A hatch of 300 × 180 mm in the deck of an outdoor robot gives access to fuses and needs a lid that dealers can take off with a hex key. About the hatch's centre, four M5 standoffs lie 200 mm apart across the robot and 229 mm apart along it, their tops 10.5 mm above the deck; a sponge strip 15 mm high runs round the hatch, 328 × 208 mm over its outside. Payload rails on both sides leave 405 mm between them and stand 30 mm high, and attachments that span them must not touch the lid or its screws. Somebody may lean on its middle with 500 N; it is hosed down, and 150 are made a year.

The standoffs set the lid's height: screwed down on them, a flat sheet presses the sponge from 15 to 10.5 mm, however hard the screws are tightened.

A 3 mm sheet of 5052 bears the 500 N. Over the 229 mm between standoffs, with about 200 mm of width at work, it bends at 95 MPa, half of what the alloy yields at. Its top lies 13.5 mm above the deck and the screws' heads end at 18.5 mm, well below the rails.

The lid measures 374 × 265 mm, so it covers sponge and standoffs and leaves 15.5 mm to each rail. All four edges are folded down and end 1 mm above the deck. They stiffen the sheet and keep the jet of a hose off the sponge, while water can still drain. It is laser-cut and folded.

The part in CadQuery (millimetres):

```python
"""Payload plate. Its top face is z = 0 and its rims point to +z."""

import math
import cadquery as cq

ALU_T = 3
SEAM_GAP = 0.3  # keeps the rims apart at the corners, which stay open as they leave the brake
CLEAR = {3: 3.4, 4: 4.5, 5: 5.5, 6: 6.6, 8: 9, 10: 11, 12: 13.5}  # ISO 273 medium
LID = (374, 265)
LID_H = 12.5
LID_SCREWS = (200, 229)

BEND_R = 2 * ALU_T  # outside radius; the inside radius is one thickness


def folded(plane, span, length):
    """The bottom with the bends at both ends of its span, up to where the rims begin."""
    x, flat = span / 2, span / 2 - BEND_R
    outer, inner = BEND_R * math.sqrt(0.5), ALU_T * math.sqrt(0.5)
    return (
        cq.Workplane(plane)
        .moveTo(x, BEND_R)
        .threePointArc((flat + outer, BEND_R - outer), (flat, 0))
        .lineTo(-flat, 0)
        .threePointArc((-flat - outer, BEND_R - outer), (-x, BEND_R))
        .lineTo(-x + ALU_T, BEND_R)
        .threePointArc((-flat - inner, BEND_R - inner), (-flat, ALU_T))
        .lineTo(flat, ALU_T)
        .threePointArc((flat + inner, BEND_R - inner), (x - ALU_T, BEND_R))
        .close()
        .extrude(length / 2, both=True)
    )


length, width = LID
setback = ALU_T + SEAM_GAP / 2
rims = cq.Workplane("XY", origin=(0, 0, BEND_R))

front_back = (
    rims.pushPoints([(0, -(width - ALU_T) / 2), (0, (width - ALU_T) / 2)])
    .rect(length - 2 * setback, ALU_T)
    .extrude(LID_H - BEND_R)
)
sides = (
    rims.pushPoints([(-(length - ALU_T) / 2, 0), ((length - ALU_T) / 2, 0)])
    .rect(ALU_T, width - 2 * setback)
    .extrude(LID_H - BEND_R)
)
holes = cq.Workplane("XY").rarray(*LID_SCREWS, 2, 2).circle(CLEAR[5] / 2).extrude(ALU_T)

result = (
    folded("XZ", length, width - 2 * BEND_R)
    .union(folded("YZ", width, length - 2 * BEND_R))
    .union(front_back)
    .union(sides)
    .cut(holes)
)
```
